- Fixed axle for a belt hub on the side of an aluminium block. It must also let the hub's axis shift about 1 mm, to tension two belts.
- Datum: the block's face and the axis of its 8 mm bore, 13 mm deep. An M4 set screw meets the bore 5.5 mm inside.
- Two 685 bearings (5 x 11 x 5 mm) and a spacer fill 25 mm, starting 1 mm off the face. Their inner rings slide on and are then clamped from the open end by an M3 screw with washer.
- Worst load: 150 N across the axle, 18.75 mm off the face.
- The axle itself does not turn in use.
- Indoors; 100 a year.

Tensioning needs no extra part if the axle is eccentric. The shank, 7.97 mm across and 12 mm long, lies 1 mm off the journal's axis. Turning it in the bore moves the hub, and the set screw locks it.

The bearings fix the journal at 5 mm, so the material has to carry the load. At the root, 150 N × 17.75 mm on a section modulus of 12.2 mm³ gives 218 MPa. Quenched and tempered 42CrMo4 yields at 750.

A collar 6.6 mm across and 1 mm high holds the first inner ring off the block. The journal is 0.005 mm under size so that the rings slide on, and it ends 0.2 mm short of the last one, so the screw clamps rings and not axle. The M3 thread is 9 mm deep, which leaves the root solid.

The journal is turned first, then the shank in soft jaws bored off centre.

CAD program (FreeCAD, mm):

```python
"""Counter stub. The origin lies on the journal's axis, level with the block's face; the bore's axis is at y = 1, and z points out of the block."""

import FreeCAD as App
import Part
from FreeCAD import Vector

Z = Vector(0, 0, 1)
DOWN = Vector(0, 0, -1)
PITCH = {1.6: 0.35, 2: 0.4, 2.5: 0.45, 3: 0.5, 4: 0.7, 5: 0.8, 6: 1, 10: 1}  # by thread diameter; 10 is the fine M10x1
LEAD_IN = 0.3
SLIDE_FIT = 0.005
HUB_BEARING = (5, 11, 5)
SHANK_D = 8
SHANK_L = 12
STUB_THROW = 1  # the stub's shank is eccentric: turned by its end screw it tensions the two short belts, and its set screw locks it
HUB_L = 25
STUB_COLLAR = (6.6, 1)
STUB_THREAD = 9


def blind_thread(point, way, d, depth):
    thread = Part.makeCylinder(d / 2, depth, point, way)
    core = Part.makeCylinder((d - PITCH[d]) / 2, depth + 2 * PITCH[d], point, way)
    return thread.fuse(core)


def revolved(points):
    """Turns a profile of (diameter, z) about z."""
    outline = [Vector(d / 2, 0, z) for d, z in points]
    face = Part.Face(Part.makePolygon(outline + outline[:1]))
    return face.revolve(Vector(0, 0, 0), Z, 360)


SHANK = SHANK_D - 0.03
STUB_END = STUB_COLLAR[1] + HUB_L - 0.2
STUB_PROFILE = [(STUB_COLLAR[0], 0), STUB_COLLAR, (HUB_BEARING[0] - SLIDE_FIT, STUB_COLLAR[1]), (HUB_BEARING[0] - SLIDE_FIT, STUB_END - LEAD_IN),
                (HUB_BEARING[0] - 2 * LEAD_IN, STUB_END)]


def tapped_shaft(profile, thread, depth):
    shaft = revolved([(0, profile[0][1]), *profile, (0, profile[-1][1])])
    return shaft.cut(blind_thread(Vector(0, 0, profile[-1][1]), DOWN, thread, depth))


stub = Part.makeCylinder(SHANK / 2, SHANK_L, Vector(0, STUB_THROW, -SHANK_L))
stub = stub.makeChamfer(0.5, [e for e in stub.Edges if abs(e.CenterOfMass.z + SHANK_L) < 0.01])
stub = stub.fuse(tapped_shaft(STUB_PROFILE, 3, STUB_THREAD)).removeSplitter()

result = stub
Part.show(result)
```
